The output bearing of a small robot gear has a two-piece outer ring around crossed rollers. Design the half next to the gear housing. Heights count from the split between the halves, positive toward the housing.

- Rollers: 36, each 3 x 2.9 mm, alternating at 45 degrees, centred on a 35 mm circle at -2 mm. The inner ring is 34.4 mm across.
- Other half: 55 mm across, with a 44 mm centring bore that ends in a step at -2.3 mm. An O-ring of 42 x 0.8 mm lies on that step.
- Housing: joint face at +5 mm, with a 41 mm spigot, h6 and 3 mm long, that must be centred within 0.02 mm. A 41 x 1 mm O-ring seals this joint.
- Eight M3 screws on a 49 mm circle pass through; four M2 screws midway between them hold the halves together.
- Axial load 3,000 N either way.
- Yearly need: 3,000.

Rollers on 45-degree flanks need a hard, true track, so this half is turned in 100Cr6, then hardened and ground on the track.

The roller centres lie 2 mm below the split, inside the other half. A spigot therefore reaches down to them and carries this half's flank. It is 44 mm across with 0.004 mm of play and is ground in one holding with the flank, so that it centres the two flanks on each other.

The spigot ends at -1.7 mm. That leaves 0.6 mm above the other half's step, which squeezes the 0.8 mm cord by a quarter. A rib 0.5 mm high keeps the cord away from the rollers.

On the housing side a 41 mm seat, 3.5 mm deep, takes the 3 mm spigot without bottoming. Hardening warps this seat, so it too is ground afterwards, to H5 and within 0.004 mm of the track's axis. With the h6 spigot the play is at most 0.011 + 0.016 = 0.027 mm, so the housing sits at most 0.0135 + 0.004 = 0.0175 mm off centre, inside the 0.02 mm allowed. A groove 0.8 mm deep round its mouth squeezes the 1 mm O-ring by a fifth. The M3 holes are 3.4 mm clearance holes, and the M2 holes are threaded.

The model, in FreeCAD:

```python
"""Housing race 14. Housing-side half of the bearing's outer ring; its flank of the track lies in the spigot that centres the other half. z = 0 is the split. Heights named _Z or _z count from the gear's output face, 11.5 mm below the split."""

import math
import FreeCAD as App
import Part
from FreeCAD import Vector

EDGE = 0.3  # lead-in chamfer
ROOT_R = 0.5  # radius in turned shoulders
PILOT_R = 0.25  # at the foot of a pilot, clear of its mate's lead-in
CLEARANCE = {2: 2.4, 3: 3.4, 4: 4.5, 5: 5.5}  # ISO 273 medium
SPIGOT_WALL = 1.5
BEARING_Z = 16.5  # joint with the circular spline
TRACK_Z = 9.5  # roller centres
SPLIT_Z = 11.5  # the faces on which the outer ring's halves meet
REGISTER_PLAY = 0.004  # of the spigot that centres one half in the other; each is ground in one holding with its flank, and paired
ROLLER_D = 3  # a full complement
ROLLER_PRELOAD = 0.002  # set by the grade of the rollers
TRACK_HALF = (ROLLER_D - ROLLER_PRELOAD) / math.sqrt(2)  # half the diagonal of the square track
RING_GAP = 0.6  # between inner and outer ring
RELIEF_W = 0.6  # grinding relief in the root of each V
RELIEF_DEPTH = 0.2
BEARING_SCREW = 3
JOIN_SCREW = 2  # keeps the outer ring's halves together; heads sunk
JOINT_EDGE = 0.5
JOINT_GROOVE_W = 1.4
JOINT_GROOVE_DEPTH = 0.8
SPIGOT_SEAT_DEPTH = 3.5
SPLIT_GLAND_W = 1.1
SPLIT_RIB_H = 0.5  # keeps the O-ring between the halves from the rollers


class Size:
    """What differs between the frame sizes."""

    def __init__(self, race_d, bearing_pcd, bearing_screws, track_d, register_d, cup_room_d, bearing_angle):
        self.race_d = race_d
        self.track_d = track_d
        self.register_d = register_d
        self.spigot_d = cup_room_d + 2 * SPIGOT_WALL
        self.split_rib_d = register_d - 2 * SPLIT_GLAND_W
        # Hole circles: diameter, count, first angle
        self.bearing_holes = (bearing_pcd, bearing_screws, bearing_angle)
        self.join_holes = (bearing_pcd, bearing_screws // 2, bearing_angle + 180 / bearing_screws)


S14 = Size(
    race_d=55, bearing_pcd=49, bearing_screws=8,
    track_d=35, register_d=44,
    cup_room_d=38,
    bearing_angle=0,
)


def half_section(*corners):
    """The section of a turned piece, from corners (diameter, z) or (diameter, z, "chamfer" or "fillet", size); only square corners take a finish, and the last takes none."""
    points = [Vector(c[0] / 2, 0, c[1]) for c in corners]
    edges = []
    last = points[-1]
    for i, corner in enumerate(corners):
        p = points[i]
        if len(corner) == 2:
            edges.append(Part.LineSegment(last, p).toShape())
            last = p
            continue
        finish, size = corner[2:]
        back = (points[i - 1] - p).normalize()
        ahead = (points[(i + 1) % len(points)] - p).normalize()
        start, end = p + back * size, p + ahead * size
        edges.append(Part.LineSegment(last, start).toShape())
        if finish == "fillet":
            middle = p + (back + ahead) * (size * (1 - math.sqrt(0.5)))
            edges.append(Part.Arc(start, middle, end).toShape())
        else:
            edges.append(Part.LineSegment(start, end).toShape())
        last = end
    return Part.Face(Part.Wire(edges))


def spots(circle):
    """The x and y of each hole of a hole circle."""
    pcd, count, first = circle
    angles = [math.radians(first + 360 * k / count) for k in range(count)]
    return [(pcd / 2 * math.cos(a), pcd / 2 * math.sin(a)) for a in angles]


def holes(circle, d, z, depth):
    """The holes of a hole circle, as cylinders from height z up."""
    return [Part.makeCylinder(d / 2, depth, Vector(x, y, z)) for x, y in spots(circle)]


def housing_race_section(s):
    top, track = BEARING_Z - SPLIT_Z, TRACK_Z - SPLIT_Z
    root_d, bore, spigot_end = s.track_d + 2 * TRACK_HALF, s.track_d + RING_GAP, track + RELIEF_W / 2
    return half_section(
        (root_d + 2 * RELIEF_DEPTH, spigot_end - SPLIT_RIB_H),
        (s.split_rib_d, spigot_end - SPLIT_RIB_H),
        (s.split_rib_d, spigot_end),
        (s.register_d - REGISTER_PLAY, spigot_end, "chamfer", EDGE),
        (s.register_d - REGISTER_PLAY, 0, "fillet", PILOT_R),
        (s.race_d, 0),
        (s.race_d, top, "chamfer", JOINT_EDGE),
        (s.spigot_d + 2 * JOINT_GROOVE_W, top),
        (s.spigot_d + 2 * JOINT_GROOVE_W, top - JOINT_GROOVE_DEPTH),
        (s.spigot_d, top - JOINT_GROOVE_DEPTH, "chamfer", EDGE),
        (s.spigot_d, top - SPIGOT_SEAT_DEPTH, "fillet", ROOT_R),
        (bore, top - SPIGOT_SEAT_DEPTH, "chamfer", EDGE),
        (bore, track + TRACK_HALF - RING_GAP / 2),
        (root_d - RELIEF_W, spigot_end),
        (root_d + 2 * RELIEF_DEPTH, spigot_end),
    )


s = S14

race = housing_race_section(s).revolve(Vector(0, 0, 0), Vector(0, 0, 1), 360)
race = race.cut(holes(s.bearing_holes, CLEARANCE[BEARING_SCREW], 0, BEARING_Z - SPLIT_Z))
race = race.cut(holes(s.join_holes, JOIN_SCREW, 0, BEARING_Z - SPLIT_Z))

result = race
Part.show(result)
```
